- Top platform of a small tracked robot chassis; it carries the user's load and two front lamps. 1,000 a year.
- Datum: middle of the underside, x across, y rearward.
- It lies on two level flanges, whose inner edges are at x = ±57.5 mm, and is held by M3 screws into eight posts at x = ±64.5, y = ±33.5 and ±63.5 mm.
- Load: 50 N, at worst at the middle.
- The two lamps have M12 bodies, a 14.5 mm base in front and a nut 14 mm across flats behind. They sit 55 mm apart at the front end and look forward, within 15 degrees of level.
- At the middle it takes a standard servo: body 40 x 20 mm, long side across, with M3 screws 49 x 10 mm apart.
- Users add M3 accessories, a square-cornered 19 x 12.7 mm rocker switch and cables from below.
- The tracks leave 169 mm of width. Indoor use, much handled.

The deck has to carry 50 N between two rows of posts 129 mm apart and also hold the lamps upright. One folded sheet does both. It is 2 mm aluminium 5052, laser cut, folded once and anodised against handling.

The strip between the middle posts is 67 mm wide, less 20.5 for the servo opening. The stress is (50 x 129 / 4) / (46.5 x 4 / 6) = 52 MPa, well below the alloy's yield of about 190.

The level part is 140 x 200 mm. At its front a 100 mm wide apron folds down by 80 degrees, so the lamps look 10 degrees above level. Their 12.3 mm holes sit 11 mm below the bend, which leaves about 3 mm beyond the nuts' corners.

The servo opening is 40.5 x 20.5 mm. Behind it is the rocker switch's opening, but the battery lies 6 mm below the deck there, so a switch fits only if the battery is moved elsewhere. The opening's corners are cut sharp, since 1 mm radii would foul the switch's square corners by about 0.3 mm; the laser may leave a radius of 0.3 mm at most. Two 10 mm ports pass cables, and 3.4 mm holes and four slanted slots take M3 accessories. The outermost four of these holes are at x = ±53, where a nut clears the flange by about 1 mm; at x = ±58 the flanges would leave only 1.2 of their 3.4 mm open, and no screw would pass. In the slots, nuts fit only up to x = ±54.

The part in build123d (millimetres):

```python
"""Deck."""

from build123d import *

SHEET, BEND_R, CUT_PLAY = 2, 2, 0.15
M3_CLEAR = 3.4
SIDES = {"left": 1, "right": -1}
DECK_L, DECK_W, CORNER_R = 200, 140, 5
APRON_W, APRON_BEND_Y, APRON_ANGLE, APRON_L, APRON_CORNER_R = 100, -104, 80, 25, 10
POST_X = 64.5
POST_YS = (-63.5, -33.5, 33.5, 63.5)
POSTS = [(s * POST_X, y) for s in SIDES.values() for y in POST_YS]
LAMP_X = 27.5
LAMP_DOWN = 11
LAMP_THREAD = 12
DECK_HOLES = ((22, -19), (22, -28), (32, -31), (45, -31), (26, -66), (32, -61), (45, -61), (20, 52), (30, 38), (42, 38), (30, 70), (53, -10), (53, 20))  # and mirrored; beyond x = 54 a nut would meet the flanges below
SERVO_CUT, SERVO_BOLTS = (40.5, 20.5), (49, 10)  # standard servo
SWITCH_CUT = (19.2, 12.9)  # KCD1 rocker switch


def deck_face():
    """The level part of the deck, up to the apron's bend."""
    with BuildSketch(mode=Mode.PRIVATE) as face:
        RectangleRounded(DECK_W, DECK_L, CORNER_R)
        with Locations((0, APRON_BEND_Y)):
            Rectangle(APRON_W, CORNER_R, align=(Align.CENTER, Align.MIN))
        with Locations(*POSTS, *[(s * x, y) for s in (1, -1) for x, y in DECK_HOLES]):
            Circle(M3_CLEAR / 2, mode=Mode.SUBTRACT)
        RectangleRounded(*SERVO_CUT, 1, mode=Mode.SUBTRACT)
        with GridLocations(*SERVO_BOLTS, 2, 2):
            Circle(M3_CLEAR / 2, mode=Mode.SUBTRACT)
        with Locations((0, 80)):
            Rectangle(*SWITCH_CUT, mode=Mode.SUBTRACT)  # sharp, for the switch's square corners
        with Locations((0, -57), (0, 60)):
            Circle(5, mode=Mode.SUBTRACT)  # cable ports
        with Locations(*[Location((s * 53, e * 81), s * e * -45) for s in (1, -1) for e in (1, -1)]):
            SlotOverall(19, M3_CLEAR, mode=Mode.SUBTRACT)
    return face.sketch


def apron_face():
    """The flat of the apron, from its bend at y = 0 toward -y."""
    with BuildSketch(mode=Mode.PRIVATE) as face:
        Rectangle(APRON_W, APRON_L, align=(Align.CENTER, Align.MAX))
        fillet(face.vertices().group_by(Axis.Y)[0], APRON_CORNER_R)
        with Locations((LAMP_X, -LAMP_DOWN), (-LAMP_X, -LAMP_DOWN)):
            Circle(LAMP_THREAD / 2 + CUT_PLAY, mode=Mode.SUBTRACT)
    return face.sketch


APRON = Pos(0, APRON_BEND_Y, -BEND_R) * Rot(APRON_ANGLE, 0, 0) * Pos(0, 0, BEND_R)  # its inner face, on the deck

with BuildPart() as deck:
    extrude(deck_face(), SHEET)
    with BuildSketch(Plane.XZ.offset(-APRON_BEND_Y)):
        Rectangle(APRON_W, SHEET, align=(Align.CENTER, Align.MIN))
    revolve(axis=Axis((0, APRON_BEND_Y, -BEND_R), (1, 0, 0)), revolution_arc=APRON_ANGLE)
    extrude(APRON * apron_face(), SHEET)

result = deck.part
```
